- Magnet body of a spring-closed holding brake: holds coil and springs, and carries the brake in its housing. 4,000 a year.
- Datum: pole face, z rearward.
- Coil: ring Ø92.4–119.6, 18.5 long, starting at z 0.5. A nose 8.6 wide and 9.3 deep runs out to radius 69 at the top (90°).
- Moving plate: Ø148, bore 76, 0.2 mm ahead when shut.
- Six springs: Ø10, 239 N at 21 mm length, on a 133 circle from 15°, pressing on that plate.
- Three M6 screws from the front on that circle, from 105°, reach 10.2 deep.
- Housing: bore Ø148, seat at z 26; three M5 screws from behind, from 45°, reach 9.2 deep.
- A bearing boss up to Ø73.3 stands inside.
- Braking torque: 58 N m.

The body carries the coil's flux, so it is soft S235. It is turned from thick-walled tube, which saves boring out the middle, and zinc plated.

The bore is 75 mm to clear the bearing boss. That leaves an inner pole from 75 to 92 mm, 2,230 mm². Behind the 19 mm deep coil groove stay 7 mm of steel: π × 92 × 7 = 2,020 mm², close to the pole, so neither throttles the other much.

The spring pockets are 10.5 mm wide and 20.8 mm deep. With the plate 0.2 mm away, each spring is 21 mm long. Only 1.25 mm of wall is left between pocket and coil groove, which is enough since the springs push along it.

Six pockets, three M6 and three M5 threads share one circle without meeting. A slot 9 mm wide, open to the pole face, lets the coil drop in with its nose.

The model, in build123d:

```python
"""Brake body."""

import math
from build123d import *

LEAD_IN = 0.5
PLAY = 0.04  # all round, between the body and the housing's bore
TAP_DRILL = {2.5: 2.05, 3: 2.5, 4: 3.3, 5: 4.2, 6: 5.0, 10: 8.5, 12: 10.2}
PITCH = {2.5: 0.45, 3: 0.5, 4: 0.7, 5: 0.8, 6: 1.0, 10: 1.5, 12: 1.75}
BRAKE = 148
BRAKE_BORE = 75
BRAKE_LENGTH = 26
BRAKE_COIL = (92, 120, 19)
BRAKE_CIRCLE, SPRING_ANGLE, SPACER_ANGLE, BRAKE_SCREW_ANGLE = 133, 15, 105, 45
BRAKE_GAP = 0.2
SPRING_FITTED = 21
SPRING_POCKET = 10.5
BRAKE_THREAD = 12
COIL_SLOT = (9, 10)


def polar(radius, angle):
    return (radius * math.cos(math.radians(angle)), radius * math.sin(math.radians(angle)))


def circle_of(diameter, count, first):
    return [polar(diameter / 2, first + k * 360 / count) for k in range(count)]


SPRINGS = circle_of(BRAKE_CIRCLE, 6, SPRING_ANGLE)
SPACERS = circle_of(BRAKE_CIRCLE, 3, SPACER_ANGLE)
BRAKE_SCREWS = circle_of(BRAKE_CIRCLE, 3, BRAKE_SCREW_ANGLE)


def outline(corners, plane=Plane.XY):
    """A face through corners (u, v), rounded where a corner is (u, v, radius)."""
    with BuildSketch() as sketch:
        with BuildLine():
            Polyline(*[c[:2] for c in corners], close=True)
        make_face()
        for radius in {c[2] for c in corners if len(c) > 2}:
            spots = [c[:2] for c in corners if c[2:] == (radius,)]
            fillet([v for v in sketch.vertices() if any(math.dist((v.X, v.Y), s) < 1e-4 for s in spots)], radius)
    return plane * sketch.sketch


def section(corners):
    """A half section (radius, z), to be revolved about z."""
    return outline(corners, Plane.XZ)


def drill_depth(size, thread):
    """Depth of the tap drill's full diameter under a blind thread."""
    return thread + 2 * PITCH[size]


def tapped(size, thread):
    """A blind tapped hole, from z = 0 down."""
    core, deep = TAP_DRILL[size] / 2, drill_depth(size, thread)
    with BuildPart() as hole:
        revolve(section([(0, 0), (size / 2, 0), (size / 2, -thread), (core, -thread), (core, -deep), (0, -deep - core * math.tan(math.radians(20)))]))
    return hole.part


def bush_profile(bore, outside, length, edge=LEAD_IN):
    """Bore and outside of a turned ring, each from z = 0 up, with their lead-ins."""
    return [[(d / 2 + way * edge, 0), (d / 2, edge), (d / 2, length - edge), (d / 2 + way * edge, length)] for d, way in ((bore, 1), (outside, -1))]


def bush_section(inside, outside):
    return section(inside + outside[::-1])


def tube(bore, outside, length):
    with BuildPart() as part:
        revolve(section([(bore / 2, 0), (outside / 2, 0), (outside / 2, length), (bore / 2, length)]))
    return part.part


BRAKE_PROFILE = bush_profile(BRAKE_BORE, BRAKE - 2 * PLAY, BRAKE_LENGTH)

inner, outer, depth = BRAKE_COIL
with BuildPart() as body:
    revolve(bush_section(*BRAKE_PROFILE))
    add(tube(inner, outer, depth), mode=Mode.SUBTRACT)
    with Locations(*SPRINGS):
        Hole(SPRING_POCKET / 2, SPRING_FITTED - BRAKE_GAP)
    with Locations(*[Location((x, y, 0), (180, 0, 0)) for x, y in SPACERS]):
        add(tapped(6, BRAKE_THREAD), mode=Mode.SUBTRACT)
    with Locations(*[(x, y, BRAKE_LENGTH) for x, y in BRAKE_SCREWS]):
        add(tapped(5, BRAKE_THREAD), mode=Mode.SUBTRACT)
    with Locations((0, (inner + outer) / 4, 0)):
        Box(COIL_SLOT[0], BRAKE / 2, COIL_SLOT[1], align=(Align.CENTER, Align.MIN, Align.MIN), mode=Mode.SUBTRACT)

result = body.part
```
